- Joins the left and right lifting cranks of a rack-carrying robot and turns them together through 118 degrees.
- Datum: mid-length. All positions are distances along the axis.
- A crank sits at 133 to 153 on each side. Its bore is a hexagon of 32.08 mm across flats, and an M8 set screw at mid-thickness presses on one flat.
- On one of the two shafts, a gear with the same bore fills -104 to -54 and brings in 430 N m rated, and up to 700 N m at peak.
- Roller bearings of 25 mm bore and 18 mm width sit at 183 to 201 on each side.
- Each crank's link pushes with up to 7.6 kN, at 161 from the middle.
- A tie rod joins each crank to its like on the other shaft, at 125 from the middle. It loads the crank nearly square to the link, with up to 5.3 kN.
- The shaft is pushed in endways through a 62 mm hole in the frame.
- 2,000 a year.

I start from hexagon bar, 32 mm across flats, in quenched and tempered 42CrMo4. The bar itself carries the torque and sets both cranks at one angle, with no keyways to cut. Even if all 700 N m went to one crank, the shear would be about 700,000 / (0.188 x 32³) = 114 MPa.

Only the ends are turned. Beyond each crank is a 30 mm neck, and then a journal ground to m5, 25.008 to 25.017 mm, for a light press fit in the bearing. The program draws it at 25.02 mm, just over that, so the drawing must give the limits. The neck bends most at the crank's outer face. Link and tie rod together load it with √(7.6² + 5.3²) = 9.3 kN: 9.3 kN x 39 mm = 363 N m, or 137 MPa.

The shaft is 402 mm long and about 37 mm over its corners, so it passes the frame's hole. A short cone at each end of the hexagon leads it into the cranks. Two round seats, 8.2 mm wide and 2 mm deep, take the set screws and fix the cranks lengthways.

CAD program (build123d, mm):

```python
"""Cross shaft."""

import math
from build123d import *

HEX = 32
HEX_LEAD = 2
NECK_D = 30
JOURNAL_D = 25
BEARING_W = 18
BEARING_X = 183
CRANK_X = 133
CRANK_T = 20
SET_SCREW_ANGLE = 210
LEAD_IN = 0.8
SIDES = (1, -1)  # right, left


def polar(radius, angle):
    return radius * math.cos(math.radians(angle)), radius * math.sin(math.radians(angle))


def symmetric(half):
    return [(-u, v) for u, v in half[::-1]] + half


HEX_HALF = CRANK_X + CRANK_T
JOURNAL_END, JOURNAL_M5 = BEARING_X + BEARING_W, JOURNAL_D + 0.02
DIMPLE_D, DIMPLE_DEPTH, DIMPLES = 8.2, 2, [s * (CRANK_X + CRANK_T / 2) for s in SIDES]  # for the cranks' set screws


def set_screw_seat(z):
    return Plane((*polar(HEX / 2, SET_SCREW_ANGLE), z), z_dir=(*polar(1, SET_SCREW_ANGLE), 0))


with BuildPart(mode=Mode.PRIVATE) as bar:
    with BuildSketch():
        RegularPolygon(HEX / 2, 6, major_radius=False)
    extrude(amount=JOURNAL_END, both=True)
with BuildPart() as shaft:
    with BuildSketch(Plane.ZX):
        end = [(JOURNAL_END, 0), (JOURNAL_END, JOURNAL_M5 / 2 - LEAD_IN), (JOURNAL_END - LEAD_IN, JOURNAL_M5 / 2), (BEARING_X, JOURNAL_M5 / 2), (BEARING_X, NECK_D / 2),
               (HEX_HALF, NECK_D / 2), (HEX_HALF - HEX_LEAD, NECK_D / 2 + 2 * HEX_LEAD)]
        Polygon(*symmetric(end), align=None)
    revolve(axis=Axis.Z)
    add(bar.part, mode=Mode.INTERSECT)
    with Locations(*[set_screw_seat(z) for z in DIMPLES]):
        Hole(DIMPLE_D / 2, DIMPLE_DEPTH)

result = shaft.part
```
